Running greased on a steel Tr14x3 screw, this nut pushes a bed actuator's rod with 8,000 N and must not turn, against 9 N m. With its rear face as zero, it slides in a tube of 29 mm bore whose six ribs, 3 mm wide with corners rounded to 0.4 mm radius, reach in to 26 mm diameter; the rod, 25 mm outside, begins at 16 mm with a 20.3 mm socket 11 mm long and then an M20x1 thread up to 74 mm, and two 4 mm pins enter from opposite sides at 21 mm. A steel safety nut, 21.2 mm across and 11 mm long with a friction ring, must travel at the rear without load and catch the rod's push if this nut's thread strips. Yearly need: 20,000.

Acetal slides well on greased steel, but it needs a long thread. The nut is 70 mm long and has 54 mm of full thread, so 8,000 N spreads over 18 turns at about 7.5 MPa.

The head, 28.6 mm across and 16 mm long, has six grooves 3.4 mm wide for the tube's ribs. Beyond the ribs' rounded corners about 0.7 mm of flat flank bears in each, so they share the 9 N m at about 10 MPa, averaged over the head's length. The moulding draft widens the grooves by 0.3 mm toward the front, though, so their rear ends bear first, and several times harder, until the acetal beds in. The head still can't turn: even at acetal's yield of some 65 MPa, under 3 mm of each groove's length carries the 9 N m. A pocket 21.4 mm wide and 12 mm deep takes the safety nut and leaves 1 mm in front of it. In normal running this gap keeps the safety nut unloaded; if the thread strips, the pocket's floor lands on steel.

The long shank pilots in the rod's socket and then carries M20x1, with 43 mm engaged.

The body is injection moulded, since grooves, pocket and cored hole all draw along the axis. The moulded shank wall stays under 5 mm. The lead thread is cut afterwards, and the pin holes are drilled.

The model, in build123d:

```python
"""Drive nut."""

from math import radians, tan
from build123d import *

RIB_DRAFT = 0.5
TUBE_BORE = 29
GUIDES, GUIDE_W, GUIDE_D = 6, 3, 26  # ribs that keep the nut from turning
ROD_THREAD = 20
NUT_HEAD, NUT_PILOT, NUT_L, THREAD_SINK = 16, 9, 70, 1.9
ROD_PIN_D = 4
ROD_PIN_L = 4
ROD_PIN_R = 8.2
ROD_PIN_Z = 5
SAFETY_L = 11
SAFETY_GAP = 1
SAFETY_POCKET = 21.4
LEAD = 3
ROOT_FLAT = 1.05
NUT_MINOR = 11
NUT_MAJOR = 14.5


def turned(*outline):
    """A body of revolution about Z from (diameter, z) corners."""
    with BuildPart() as body:
        with BuildSketch(Plane.XZ):
            Polygon(*[(d / 2, z) for d, z in outline], align=None)
        revolve(axis=Axis.Z)
    return body.part


def sleeve(bore, d, length):
    return turned((bore, 0), (d, 0), (d, length), (bore, length))


def shaft(outline, *grooves):
    """A solid round from (diameter, z) corners, with grooves (diameter, from, to)."""
    with BuildPart() as body:
        add(turned((0, outline[0][1]), *outline, (0, outline[-1][1])))
        add([Pos(Z=start) * sleeve(d, 2 * d, end - start) for d, start, end in grooves], mode=Mode.SUBTRACT)
    return body.part


def thread_grooves(floor_d, mouth_d, flat, angle, lead, start, turns):
    """The turns of a right-hand groove whose middle crosses +X at z = start."""
    wide = flat + abs(mouth_d - floor_d) * tan(radians(angle))
    corners = [(floor_d, -flat), (mouth_d, -wide), (mouth_d, wide), (floor_d, flat)]
    section = Face(Wire.make_polygon([(d / 2, 0, w / 2) for d, w in corners]))
    turn = Solid.sweep(section, Edge.make_helix(lead, lead, floor_d / 2), is_frenet=True)
    return [Pos(Z=start + k * lead) * turn for k in range(turns)]


def rib(x, y, size_x, size_y, tip, root):
    """A drafted wall about (x, y); its sizes hold at its tip."""
    grow = 2 * abs(root - tip) * tan(radians(RIB_DRAFT))
    with BuildPart() as wall:
        with BuildSketch(Plane((x, y, root), x_dir=(1, 0, 0), z_dir=(0, 0, tip - root))):
            Rectangle(size_x + grow, size_y + grow)
        extrude(amount=abs(root - tip), taper=RIB_DRAFT)
    return wall.part


def post(x, y, d, tip, root, draft=RIB_DRAFT):
    """A drafted round; its diameter holds at its tip."""
    return Pos(x, y) * turned((0, tip), (d, tip), (d + 2 * abs(root - tip) * tan(radians(draft)), root), (0, root))


ROD_PINS = [Pos(Z=ROD_PIN_Z) * Rot(X=a) * Pos(Z=ROD_PIN_R) for a in (90, -90)]


def rod_pin_holes():
    return [place * post(0, 0, ROD_PIN_D, 0, 2 * ROD_PIN_L, 0) for place in ROD_PINS]


def nut_thread(length, flat):
    return thread_grooves(NUT_MAJOR, NUT_MINOR - 0.5, flat, 15, LEAD, -LEAD, int(length / LEAD) + 3)


def drive_nut_core():
    """The pocket for the safety nut, and the rear half of the cored hole."""
    floor = SAFETY_L + SAFETY_GAP
    return shaft([(SAFETY_POCKET + 1.2, 0), (SAFETY_POCKET + 0.2, 1.2), (SAFETY_POCKET, floor), (NUT_MINOR + 2 * THREAD_SINK, floor),
                  (NUT_MINOR, floor + THREAD_SINK), (NUT_MINOR - 0.55, (floor + NUT_L) / 2)])


def drive_nut_blank():
    thread_from, middle = NUT_HEAD + NUT_PILOT, (SAFETY_L + SAFETY_GAP + NUT_L) / 2
    with BuildPart() as blank:
        add(shaft([(TUBE_BORE - 0.4, 0), (TUBE_BORE - 0.75, NUT_HEAD), (ROD_THREAD + 0.2, NUT_HEAD), (ROD_THREAD, thread_from),
                   (ROD_THREAD, NUT_L - 0.7), (ROD_THREAD - 1.4, NUT_L), (NUT_MINOR, NUT_L), (NUT_MINOR - 0.55, middle)]))
        with PolarLocations(GUIDE_D / 2 + 1.8, GUIDES, 30):
            add(rib(0, 0, 4, GUIDE_W + 0.4, 0, NUT_HEAD), mode=Mode.SUBTRACT)
        add(drive_nut_core(), mode=Mode.SUBTRACT)
    return blank.part


# The lead thread is cut, where a larger plant unscrews a core
with BuildPart() as nut:
    add(drive_nut_blank())
    with Locations((0, 0, NUT_L)):
        CounterSinkHole(NUT_MINOR / 2, NUT_MINOR / 2 + THREAD_SINK, counter_sink_angle=90)
    add([Pos(Z=NUT_HEAD) * hole for hole in rod_pin_holes()], mode=Mode.SUBTRACT)
    add(nut_thread(NUT_L, ROOT_FLAT), mode=Mode.SUBTRACT)

result = nut.part
```
